Hirers fit a drone's arms by hand, and this ring holds each arm in its socket. It stays captive on the arm.

Datum: the socket's mouth, outward positive. The socket has an M45 × 1.5 external thread from 0 to −25. The arm has a flange, 41 mm in diameter and 3 mm thick, that seats on the mouth, with a 36 mm tube beyond it. A sprung 3 mm ball in the socket at −17 stands out to 23.2 mm radius, to stop the ring working loose.

At full thrust the rotor puts 40 N m on the joint. Taken across the flange alone, that pulls on the ring with 1 kN. Rain must not get in along the tube, where a 36 × 1.5 mm O-ring is available. Expect wet gloves and grit. Quantity: 720 a year.

A threaded ring of this size is turned work, in 6061 and anodised because the thread is worked at every hire.

It is 26 mm long and 52 mm across. Thirteen millimetres of thread give more than eight turns. A 4 mm lip bears on the flange and draws it home. In the lip a 38.4 mm groove holds the O-ring against the tube.

The last 5 mm is a plain skirt, bored 45.4 mm so that it passes over the socket's thread. Twelve notches in it let the ball click every 30°, which the hand feels and which resists vibration.

Twelve flutes, 1.8 mm deep and 20 mm long, give grip to wet gloves. They are the limit on diameter: under them 1.7 mm of metal is left outside the thread's major diameter. They stop short of the skirt's end, which keeps a full rim.

The part in build123d (millimetres):

```python
"""Collar."""

import math
from build123d import *

COUPLING_D = 45
FLANGE_T = 3
SEAL_W = 2.1
DETENTS = 12
NOTCH_D = 3
NOTCH_AT = 21.9
SKIRT_L = 5
COLLAR_D, COLLAR_L, COLLAR_LIP, FLUTES, FLUTE_D, FLUTE_DEPTH, FLUTE_L = 52, 26, 4, 12, 20, 1.8, 20
COLLAR_SEAL_Z, COLLAR_SEAL_D = 5, 38.4  # groove for O-ring 36 x 1.5, which keeps rain out of the collar
TUBE_D = 36


def chamfered(points):
    """Corners (a, b) or (a, b, chamfer) as plain corners."""
    out = []
    for k, p in enumerate(points):
        for q in (points[k - 1], points[(k + 1) % len(points)]) if len(p) > 2 else ():
            f = p[2] / math.dist(p[:2], q[:2])
            out.append((p[0] + (q[0] - p[0]) * f, p[1] + (q[1] - p[1]) * f))
        out += [p] * (len(p) == 2)
    return out


def half_section(points):
    """The sketch of a turned piece, from (radius, height) corners."""
    return Face(Wire.make_polygon([(r, 0, z) for r, z in chamfered(points)]))


COLLAR_TOP = FLANGE_T + COLLAR_LIP
COLLAR_RELIEF = (COUPLING_D + 0.4, -1)  # diameter, start


def collar_profile(groove=True):
    low, r, lip, (relief, start) = COLLAR_TOP - COLLAR_L, COUPLING_D / 2, TUBE_D / 2 + 0.2, COLLAR_RELIEF
    above, below = COLLAR_SEAL_Z + SEAL_W / 2, COLLAR_SEAL_Z - SEAL_W / 2
    seal = [(lip, above), (COLLAR_SEAL_D / 2, above), (COLLAR_SEAL_D / 2, below), (lip, below)]
    return [(relief / 2, low, 0.3), (COLLAR_D / 2, low, 0.8), (COLLAR_D / 2, COLLAR_TOP, 1.5), (lip, COLLAR_TOP, 0.3), *seal * groove, (lip, FLANGE_T, 0.3),
            (relief / 2, FLANGE_T), (relief / 2, start), (r, start), (r, low + SKIRT_L), (relief / 2, low + SKIRT_L)]


FLUTE_R = COLLAR_D / 2 + FLUTE_D / 2 - FLUTE_DEPTH

with BuildPart() as collar:
    revolve(half_section(collar_profile()), Axis.Z)
    with BuildSketch(Plane.XY.offset(COLLAR_TOP)):
        with PolarLocations(FLUTE_R, FLUTES):
            Circle(FLUTE_D / 2)
    extrude(amount=-FLUTE_L, mode=Mode.SUBTRACT)
    with BuildSketch(Plane.XY.offset(COLLAR_TOP - COLLAR_L)):
        with PolarLocations(NOTCH_AT, DETENTS):
            Circle(NOTCH_D / 2)
    extrude(amount=SKIRT_L - 0.5, mode=Mode.SUBTRACT)

result = collar.part
```
